Back panel of a black, 350 mm square plinth. Datum: its vertical middle line, with x to the right as seen from inside and z above the floor. It runs from z = 16 to 950 and meets both side walls and the top with no board edge showing. Two 18 mm floor panels join it, undersides at z = 26 and 157.

It carries:
- a door, 244 x 494, at z = 440: its hinges are on blocks on the right side wall, but it shuts and locks against a strip glued to the inside of this panel, along the door's left edge
- two vent grilles, slots over 116 x 32, screws on 154 x 44, at z = 75 and 900
- at z = 790, a speaker grille with screws on 128 x 128; inside, a baffle with a boss 107.6 mm square and 10 mm deep, screws on 200 x 140, needing 8 mm of depth before the boss
- a power panel at x = 10, z = 130, screws on 68 x 28, parts behind it 42 x 17

Grille and panel screws are 2.9 mm, baffle screws 4 mm. Visitors lean on the top with 250 N. One a year.

The boss and the space before it add up to 18 mm, so the panel is 18 mm MDF. It routes cleanly on both faces and takes a smooth black paint.

Its sides and top are mitred at 45 degrees with a 1 mm broken edge, which hides the board's core. Grooves 9 mm deep and 18.2 mm high hold the floor panels and leave 9 mm of wall.

The openings follow what they carry:
- door: 250 x 500 mm, a 3 mm gap all round
- vents: 130 x 36 mm
- speaker: 108 mm square, 0.2 mm round the boss
- power: 50 x 24 mm

Their corners are rounded for the cutter. The bridge between door and speaker is still 46 mm high.

Pilots for the baffle are drilled from inside and stop 4 mm short of the painted face.

CAD program (CadQuery, mm):

```python
"""Rear wall, lying on its outer face: that face is on z = 0 and the inner one on z = 18. y is the height above the floor, the brief's z."""

import cadquery as cq

PLINTH, EDGE = 350, 1  # square top, and the break on its edges
HEIGHT = 950  # with the feet
BOARD, GROOVE, FIT = 18, 9, 0.2  # MDF panels, depth of their grooves, play in them
FOOT_H = 12
FOOT_NUT = 4
BALLAST_T = 10
LIFT = FOOT_H + FOOT_NUT  # of the walls above the floor
BOTTOM_Z = LIFT + BALLAST_T
SHELF_Z = 175  # upper face
OPENING, OPENING_R, DOOR_Z = (250, 500), 6, 440  # service door
VENT_HEIGHTS, VENT = (75, 900), (130, 36)
GRILLE_SCREWS = (154, 44)
PANEL_AT, PANEL_CUT = (10, 130), (50, 24)  # the power panel
PANEL_SCREWS = (68, 28)
SPEAKER_Z = 790
OUTLET = 108
OUTLET_R = 8
SPEAKER_GRILLE_SCREWS = 128
BAFFLE_SCREWS = (200, 140)
PILOT = {2.9: 2, 3: 2, 3.5: 2.5, 3.9: 2.7, 4: 2.7}
PILOT_DEEP = 14


def corners(x, y=None):
    """Four points, x by y apart."""
    return [(a * x / 2, b * (y or x) / 2) for a in (-1, 1) for b in (-1, 1)]


def mitre_section(long):
    """A panel's section between two mitres, which meet their neighbours at the broken edge."""
    half = [(long / 2 - EDGE, 0), (long / 2 - EDGE / 2, EDGE / 2), (long / 2 - BOARD, BOARD)]
    return half + [(-x, y) for x, y in reversed(half)]


def pilots(points, screw, z=0):
    """Pilot holes for a wood screw, up from z."""
    return cq.Workplane("XY", origin=(0, 0, z)).pushPoints(points).circle(PILOT[screw] / 2).extrude(PILOT_DEEP)


def openings(points, size, radius):
    """Openings with rounded corners, through the board."""
    return cq.Workplane("XY").pushPoints(points).rect(*size).extrude(BOARD).edges("|Z").fillet(radius)


GROOVE_TOPS = (BOTTOM_Z + BOARD + FIT, SHELF_Z + FIT)  # for the bottom and the shelf


def make_wall():
    wall = cq.Workplane("XZ", origin=(0, LIFT, 0)).polyline(mitre_section(PLINTH)).close().extrude(-(HEIGHT - LIFT))
    wall = wall.intersect(cq.Workplane("YZ").polyline(mitre_section(2 * HEIGHT)).close().extrude(PLINTH, both=True))
    for z in GROOVE_TOPS:
        groove = cq.Workplane("XY").box(PLINTH, BOARD + FIT, GROOVE, centered=(True, False, False))
        wall = wall.cut(groove.translate((0, z - BOARD - FIT, BOARD - GROOVE)))
    return wall


GRILLE_SCREWS_AT = [(x, z + y) for z in VENT_HEIGHTS for x, y in corners(*GRILLE_SCREWS)] + [(x, SPEAKER_Z + y) for x, y in corners(SPEAKER_GRILLE_SCREWS)]
BAFFLE_SCREWS_AT = [(x, SPEAKER_Z + y) for x, y in corners(*BAFFLE_SCREWS)]
PANEL_SCREWS_AT = [(PANEL_AT[0] + x, PANEL_AT[1] + y) for x, y in corners(*PANEL_SCREWS)]

result = (
    make_wall()
    .cut(openings([(0, DOOR_Z)], OPENING, OPENING_R))
    .cut(openings([(0, z) for z in VENT_HEIGHTS], VENT, OPENING_R))
    .cut(openings([PANEL_AT], PANEL_CUT, OPENING_R))
    .cut(openings([(0, SPEAKER_Z)], (OUTLET, OUTLET), OUTLET_R))
    .cut(pilots(GRILLE_SCREWS_AT + PANEL_SCREWS_AT, 3))
    .cut(pilots(BAFFLE_SCREWS_AT, 4, BOARD - PILOT_DEEP))
)
```
